The wrist's first link rolls on the front of a robot's forearm and carries the hand. Datum: wrist centre; x forward, y left.
- Roll reducer: output face at x -225, Ø144 centring, twelve M10 on Ø124, driven from the front.
- Bending reducer on the right: case face at y -53, Ø168 centring, twelve M8 on Ø186.
- Trunnion on the left: face at y 50, spigot Ø55, four M6 on Ø67.
- Inside, a shaft runs on the x axis in 80 mm bearings between x -116 and -198, under a Ø104 cap, and drives mitre gears of 71 mm at the centre.
- The hand swings ±125°; its inner face then passes 53 mm from the x axis.
- Peaks: 2.3 kN m in twist, 2.0 kN m in bending.
- Must hold grease. 3,000 a year.

The swinging hand and the bearings squeeze the neck between them. The bearings need an 80 mm bore, and the hand passes at 53 mm. I make the neck 98 mm in diameter: a 9 mm wall, and 4 mm of air to the hand. Its section modulus is about 51,000 mm³, so 2.3 kN m of bending would mean 45 MPa, easy for ductile iron.

Behind the neck a flange takes the roll reducer's screws, with 35 mm of iron under their heads. Across its front end lies a drum of 54 mm radius, which widens on the right to the bending reducer's flange and ends on the left in the trunnion's face.

The inside is one T-shaped room. A single core forms it and rests at all three openings, so it can't shift much. The mould parts through both axes, and the seats are milled afterwards.

The model, in CadQuery:

```python
"""Wrist housing."""

import math
import cadquery as cq

X, Y, Z = cq.Vector(1, 0, 0), cq.Vector(0, 1, 0), cq.Vector(0, 0, 1)
STOCK = 4  # machining stock on the castings
DRAFT = 1.5
LEAD_IN = 0.5  # chamfer on seats, spigots and shaft ends
SEAL_LEAD, SEAL_LEAD_ANGLE = 2, 20  # the cone of a bore that an O-ring or a lip seal enters
DOWEL_D, DOWEL_L = 6, 16  # one pin clocks each flange
PORT = 8
SEAT_STOCK = 2  # what a spot face takes off the cast skin
PITCH = {4: 0.7, 5: 0.8, 6: 1, 8: 1.25, 10: 1.5, 12: 1.75, 14: 2, 16: 2, 20: 2.5}
CLEARANCE = {4: 4.5, 5: 5.5, 6: 6.6, 8: 9, 10: 11, 12: 13.5, 16: 17.5, 20: 24}


def evenly(count, first=0.0):
    return tuple(first + 360 * k / count for k in range(count))


FOREARM_L = 1280

# hollow cycloidal reducer 1000 N m, 75:1
J4_RV_X = 1055
J4_RV_LIP = 7
J4_RV_CARRIER_D = 144
J4_RV_OUT_CIRCLE, J4_RV_OUT_SCREW = 124, 10
J4_RV_OUT_ANGLES = tuple(90 * g + 17 * k for g in range(4) for k in (-1, 0, 1))  # its screws stand where a straight driver passes the wrist

# cycloidal reducer 1000 N m, 81:1, with input shaft in its own bearings
J5_RV_Y = -125
J5_RV_WIDTH = 80
J5_RV_FLANGE_D, J5_RV_FLANGE = 204, (48, 72)
J5_RV_BODY_D = 168
J5_RV_CASE_CIRCLE, J5_RV_CASE_SCREW = 186, 8
J5_RV_CASE_ANGLES = tuple(first + 27 * k for first in (13.5, 211.5) for k in range(6))

BEARINGS = {"6208": (40, 80, 18)}
NECK_BEARINGS = (116, 180)
WRIST_SEAT_X, WRIST_DRUM_R, WRIST_FACE_Y, WRIST_FLANGE_Y = -190, 54, 50, -28
WRIST_NECK = [(0, -238), (80, -238), (80, -187), (51, -184), (49, -150, 100), (49, -20), (0, -20)]
WRIST_DRUM = [(0, -30), (62, -30), (WRIST_DRUM_R, -22, 8), (WRIST_DRUM_R, 60), (0, 60)]
NECK_ROOM = [(0, -272), (34, -270), (34, -109), (40, -103), (40, -29, 4), (30, -20), (0, -20)]
DRUM_ROOM = [(0, -90), (80, -86), (80, -48, 3), (43, -48), (43, 22, 10), (23.5, 36), (23.5, 84), (0, 86)]
NECK_CAP_D = 104
NECK_CAP_CIRCLE = 93
TRUNNION_PILOT = 55
KEEPER_CIRCLE = 67


def facing(point, way):
    """The plane at a point whose normal runs along way."""
    return cq.Plane(origin=point, xDir=Y if abs(way.x) > 0.01 else X, normal=way)


def polar(radius, angle):
    return radius * math.cos(math.radians(angle)), radius * math.sin(math.radians(angle))


def circle_of(diameter, angles):
    return [polar(diameter / 2, a) for a in angles]


def outline(corners):
    """A closed sketch through (u, v) or (u, v, corner radius)."""
    sketch = cq.Sketch().polygon([c[:2] for c in corners + corners[:1]])
    for u, v, *radius in corners:
        if radius:
            sketch = sketch.reset().vertices(cq.selectors.NearestToPointSelector((u, v, 0))).fillet(radius[0])
    return sketch.reset()


def turned(profile, place):
    """A profile of (radius, height) revolved about the normal of a plane."""
    body = cq.Workplane("XZ").placeSketch(outline(profile)).revolve(360, (0, 0, 0), (0, 1, 0))
    return cq.Workplane(obj=body.val().moved(place.location))


def drafted_ends(x0, x1, half, plane):
    """The room between two end faces that lean away from a parting through the middle."""
    lean = half * math.tan(math.radians(DRAFT))
    return (
        cq.Workplane(plane)
        .polyline([(x0 - lean, 0), (x0 + lean, -2 * half), (x1 - lean, -2 * half), (x1 + lean, 0), (x1 - lean, 2 * half), (x0 + lean, 2 * half)])
        .close()
        .extrude(2 * half, both=True)
    )


def faced(place, d, high=STOCK + 1):
    return cq.Workplane(place).circle(d / 2).extrude(high)


def bored(place, d, depth, sealed=False):
    """A bore with its chamfer."""
    r = d / 2
    wide, long = (SEAL_LEAD * math.tan(math.radians(SEAL_LEAD_ANGLE)), SEAL_LEAD) if sealed else (LEAD_IN, LEAD_IN)
    return turned([(0, -depth), (r, -depth), (r, -long), (r + wide, 0), (0, 0)], place)


def drill_point(d):
    return d / 2 / math.tan(math.radians(59))


def holes(place, spots, profile):
    tool = turned(profile, cq.Plane.XY()).val()
    return cq.Workplane(place).pushPoints(spots).eachpoint(lambda loc: tool.moved(loc), True)


def drilled(place, spots, d, depth):
    return holes(place, spots, [(0, -depth - drill_point(d)), (d / 2, -depth), (d / 2, 1), (0, 1)])


def tapped(place, spots, screw, depth):
    core, deep = screw - PITCH[screw], depth + 2 * PITCH[screw]
    return holes(place, spots, [(0, -deep - drill_point(core)), (core / 2, -deep), (core / 2, -depth), (screw / 2, -depth), (screw / 2, 1), (0, 1)])


def reamed(place, spot=(0, 0)):
    return drilled(place, [spot], DOWEL_D, DOWEL_L / 2 + 2)


def dowel_spot(circle, angles):
    """Between the last screw and the first of a reducer's case or carrier."""
    return polar(circle / 2, (angles[0] + angles[-1]) / 2 + 180)


J4_ZERO = 10
J5_ZERO = 10
NECK_END = NECK_BEARINGS[1] + BEARINGS["6208"][2]
NECK_MOUTH = FOREARM_L - J4_RV_X
J4_RIM = J4_RV_LIP - 2
J5_FACE_Y = J5_RV_Y + J5_RV_FLANGE[1]
J4_OUTLET_R, J4_OUTLET_ANGLE = WRIST_NECK[1][0] - SEAT_STOCK, 32

J4_RIM_AT = facing((-NECK_MOUTH - J4_RIM, 0, 0), -X)
J4_RV_AT = facing((-NECK_MOUTH, 0, 0), -X)
NECK_END_AT = facing((-NECK_END, 0, 0), -X)
J5_CASE_AT = facing((0, J5_FACE_Y, 0), -Y)
TRUNNION_AT = facing((0, WRIST_FACE_Y, 0), Y)
J4_OUTLET_AT = facing((-212, *polar(J4_OUTLET_R, J4_OUTLET_ANGLE)), cq.Vector(0, *polar(1, J4_OUTLET_ANGLE)))

# cast skin
flange_r = J5_RV_FLANGE_D / 2
drum = turned(WRIST_DRUM, facing((0, 0, 0), Y)).intersect(drafted_ends(-40, WRIST_FACE_Y + STOCK, WRIST_DRUM_R, "YZ"))
flange = faced(facing((0, -70, 0), Y), 2 * flange_r, 70).intersect(drafted_ends(J5_FACE_Y - 3, WRIST_FLANGE_Y, flange_r, "YZ"))
neck = turned(WRIST_NECK, facing((0, 0, 0), X)).intersect(drafted_ends(-232, 0, 80, "XZ"))
housing = drum.union(flange).union(neck)

# cored room
housing = housing.cut(turned(DRUM_ROOM, facing((0, 0, 0), Y)).union(turned(NECK_ROOM, facing((0, 0, 0), X))))

# J4 carrier rim and pilot, seats in the neck, screw seat behind the flange
housing = (
    housing.cut(faced(J4_RIM_AT, 166))
    .cut(bored(J4_RIM_AT, J4_RV_CARRIER_D, J4_RIM))
    .cut(bored(J4_RV_AT, NECK_CAP_D, NECK_MOUTH - NECK_END))
    .cut(bored(NECK_END_AT, BEARINGS["6208"][1], NECK_END - NECK_BEARINGS[0]))
    .cut(faced(facing((12 - NECK_BEARINGS[0], 0, 0), -X), 74, 13))  # way for the pinion
    .cut(cq.Workplane(facing((WRIST_SEAT_X, 0, 0), X)).circle(162 / 2).circle(105 / 2).extrude(8))
)

# J5 case face and pilot, trunnion face and pilot, grease plug seat
housing = (
    housing.cut(faced(J5_CASE_AT, J5_RV_FLANGE_D + 6, STOCK + 3))
    .cut(bored(J5_CASE_AT, J5_RV_BODY_D, J5_RV_WIDTH - J5_RV_FLANGE[1] + 1, sealed=True))
    .cut(faced(TRUNNION_AT, 2 * WRIST_DRUM_R + 6, STOCK + 2))
    .cut(bored(TRUNNION_AT, TRUNNION_PILOT, 20))
    .cut(faced(J4_OUTLET_AT, 16, SEAT_STOCK + 1))
)

# dowels and mastering holes
housing = (
    housing.cut(reamed(J4_RV_AT, dowel_spot(J4_RV_OUT_CIRCLE, J4_RV_OUT_ANGLES)))
    .cut(reamed(J5_CASE_AT, dowel_spot(J5_RV_CASE_CIRCLE, J5_RV_CASE_ANGLES)))
    .cut(reamed(facing((-208, -WRIST_NECK[1][0], J4_ZERO), -Y)))
    .cut(reamed(facing((J5_ZERO, -41, flange_r), Z)))
)

# screws and the J4 grease outlet
housing = (
    housing.cut(drilled(J4_RV_AT, circle_of(J4_RV_OUT_CIRCLE, J4_RV_OUT_ANGLES), CLEARANCE[J4_RV_OUT_SCREW], NECK_MOUTH + WRIST_SEAT_X + STOCK + 1))
    .cut(tapped(NECK_END_AT, circle_of(NECK_CAP_CIRCLE, evenly(4)), 5, 10))
    .cut(tapped(J5_CASE_AT, circle_of(J5_RV_CASE_CIRCLE, J5_RV_CASE_ANGLES), J5_RV_CASE_SCREW, 2 * J5_RV_CASE_SCREW + 2))
    .cut(tapped(TRUNNION_AT, circle_of(KEEPER_CIRCLE, evenly(4, 45)), 6, 11))
    .cut(tapped(J4_OUTLET_AT, [(0, 0)], PORT, 31))
)

result = housing
```
